Behind the battery of a spraying drone lies an electronics bay with a radio link and its built-in aerials. It needs a removable lid. Datum: the deck's upper face, on the middle plane, at the front edge of the seal; x points to the tail.

- Seal: a foam strip 8 mm wide on the deck. Its outer edge runs through (0, ±146), (157, ±146), (167, ±136) and (173, ±50). The lid must press it down to 2 mm.
- Four posts with M3 threads stand at x = 43 and 113, y = ±70. Their tops are 56 mm above the deck.
- The battery is lifted out ahead of x = -15; keep that path free.
- Rain, sun, spray drift and daily rinsing, to IPX4. Radio must pass.
- 300 a year.

The lid must pass radio and stand in the sun, which points to a plastic shell. ASA keeps its strength outdoors. At 300 a year vacuum forming suits it: one simple tool, and a wall of about 2 mm.

The rim is trimmed flat 2 mm above the deck and runs along the middle of the foam strip, except at the two rear corners, where it comes within 0.3 mm of the foam's outer edge. If the strip is glued 1 mm too far in, 1.3 mm of the rim's 2 mm still press on it there. The sides lean in by about 3° or more, so that the shell leaves its tool, and the edges are rounded to 8 mm, so that the sheet doesn't thin sharply there.

The top's inner face rests on the four posts, which set the foam's squeeze however hard the screws are tightened. The four 3.4 mm holes lie on the flat part of the top, where sealing washers can seat. Beyond it the top slopes down to the sides and the tail, which sheds water.

CAD program (CadQuery, mm):

```python
"""Rear cover, in the aircraft's coordinates: the brief's datum lies at (177, 0, 540)."""

import math
import cadquery as cq

M3_CLEAR = 3.4
SIDES = (-1, 1)
DECK_Z = 538
DECK_T = 2
DECK_TOP = DECK_Z + DECK_T
COVER_Z = DECK_TOP + 2
COVER_WALL = 2
COVER_R = 8
TAIL_TOP = 598
REAR_FACETS = (((180, 0, COVER_Z), (180, 50, COVER_Z), (184, 0, TAIL_TOP)),
               ((347, 0, COVER_Z), (347, 50, COVER_Z), (344, 0, TAIL_TOP)),
               ((347, 50, COVER_Z), (341, 140, COVER_Z), (344, 50, TAIL_TOP)),
               ((180, 143, COVER_Z), (341, 143, COVER_Z), (180, 140, TAIL_TOP)),
               ((180, 140, 592), (341, 140, 592), (180, 112, TAIL_TOP)),
               ((344, 0, 587), (344, 50, 587), (296, 0, TAIL_TOP)),
               ((180, 0, TAIL_TOP), (300, 0, TAIL_TOP), (180, 50, TAIL_TOP)))
TAIL_SCREWS = [(x, s * 70) for x in (220, 290) for s in SIDES]


def faceted(facets, inside, radius):
    """The core of the body within the facets and their mirror images, a radius inside each of them."""
    core = cq.Workplane("XY", origin=inside).box(900, 900, 900)
    for facet in facets:
        for side in SIDES:
            a, b, c = (cq.Vector(x, side * y, z) for x, y, z in facet)
            normal = (b - a).cross(c - a).normalized()
            normal *= math.copysign(1, normal.dot(a - cq.Vector(inside)))
            if side > 0 or abs(normal.y) > 1e-6:
                plane = cq.Plane(origin=a - normal * radius, normal=normal)
                core = core.cut(cq.Workplane(plane).rect(2500, 2500).extrude(1500))
    return core.solids()


def level(z):
    return (0, 0, z), (1, 0, z), (0, 1, z)


core = faceted((*REAR_FACETS, level(COVER_Z - 20)), (260, 0, 560), COVER_R)

# Each shell is a rounded layer around the core; their difference is the wall
wall = core.shell(COVER_R).cut(core.shell(COVER_R - COVER_WALL))

below = cq.Workplane("XY", origin=(260, 0, COVER_Z)).rect(500, 500).extrude(-100)
screws = (
    cq.Workplane("XY", origin=(0, 0, TAIL_TOP - 5))
    .pushPoints(TAIL_SCREWS)
    .circle(M3_CLEAR / 2)
    .extrude(5)
)

result = wall.cut(below).cut(screws)
```
